- Holds one gearmotor upright under the plate of a small robot car. 4,000 a year.
- Datum: wheel axis at the origin, x forward, y up.
- Plate: underside at y = 18.5, 3 mm thick, with a slot 38.3 × 6.3 mm centred at x = -13. M2.5 × 12 screws come down through it at x = -41.5 and 15.5, into standard nuts (5 mm across flats, 2 mm thick).
- Gearmotor, flat against one face: two M2.5 bolts at x = -20.6, y = ±8.75; a turning 5.4 mm shaft at the origin; a locating boss of 4 mm, 2 mm high, at x = -11.25; a hook 4.8 mm wide from x = -34.5 to -30, standing 1.9 mm proud.
- Floor at y = -33.5. Worst load is 5.3 N sideways there, besides 3.3 N of wheel load, 36 mm out from the gearmotor's face.
- Indoor use, in dry to humid air.

Everything that meets this part lies flat on it or goes through a hole, so I cut it from 6 mm MDF by laser. That thickness fits the plate's 6.3 mm slot. A 38 mm tenon, 3 mm high, fills the slot and locates the bracket.

MDF holds a fine thread poorly in its edge, so each plate screw runs into a T-slot. The nut sits 5.5 mm below the edge and cannot turn. The 10 mm slot leaves room for the screw's end, which reaches 9 mm down.

The body is 70 × 33.5 mm. Windows of 9 mm, 5 mm and 7 mm square clear the shaft, boss and hook. The two bolt holes are 2.8 mm and drilled, since they set the gearmotor's place.

The bracket is weakest at the nut slots: (5.3 N × 46.5 mm + 3.3 N × 39 mm) over (59.4 × 6²/6) mm³ is 1.1 MPa, far below what MDF bears.

The part in OpenSCAD (millimetres):

```openscad
// Bracket. Flat: x along the car, y up, the axle at the origin.

$fn = 96;
eps = 0.01;

TYRE_D = 67;
AXLE_Z = TYRE_D / 2;
PLATE_Z = 52;
PLATE_T = 3;
SIDES = [-1, 1];
SCREW_HOLE = 2.8;
NUT_AF = 5;
NUT_H = 2;
BRACKET_T = 6;
BRACKET_L = 70;
BRACKET_Y = -13;
BRACKET_DROP = 15;
BRACKET_RISE = PLATE_Z - AXLE_Z;
TENON_L = 38;
TENON_PLAY = 0.3;
T_SLOT_SPAN = 57;
T_SLOT_DEPTH = 10;
T_NUT_DEPTH = 5.5;
SHAFT_WINDOW = 9;
BOSS_WINDOW = 5;
HOOK_WINDOW = 7;
MODULE = 0.5;
THIRD_PINION = [15, 0.2];
OUTPUT_WHEEL = [30, -0.2];
PIN_X = -MODULE * (THIRD_PINION[0] + OUTPUT_WHEEL[0]) / 2;
HOOK_X = -30;
HOOK_L = 4.5;
MOUNT_X = -20.6;
MOUNT_SPAN = 17.5;
MOUNTS = [for (s = SIDES) [MOUNT_X, s * MOUNT_SPAN / 2]];
T_SLOTS = [for (s = SIDES) BRACKET_Y + s * T_SLOT_SPAN / 2];

module outline() {
    translate([BRACKET_Y - BRACKET_L / 2, -BRACKET_DROP])
        square([BRACKET_L, BRACKET_RISE + BRACKET_DROP]);
    translate([BRACKET_Y - TENON_L / 2, 0])
        square([TENON_L, BRACKET_RISE + PLATE_T]);
}

module t_slot() {
    translate([-SCREW_HOLE / 2, -T_SLOT_DEPTH])
        square([SCREW_HOLE, T_SLOT_DEPTH + eps]);
    translate([0, -T_NUT_DEPTH - (NUT_H + TENON_PLAY) / 2])
        square([NUT_AF + TENON_PLAY, NUT_H + TENON_PLAY], center = true);
}

module bracket() {
    linear_extrude(BRACKET_T)
        difference() {
            outline();
            for (x = T_SLOTS)
                translate([x, BRACKET_RISE]) t_slot();
            circle(d = SHAFT_WINDOW);
            translate([PIN_X, 0]) circle(d = BOSS_WINDOW);
            translate([HOOK_X - HOOK_L / 2, 0])
                square(HOOK_WINDOW, center = true);
            for (p = MOUNTS)
                translate(p) circle(d = SCREW_HOLE);
        }
}

bracket();
```
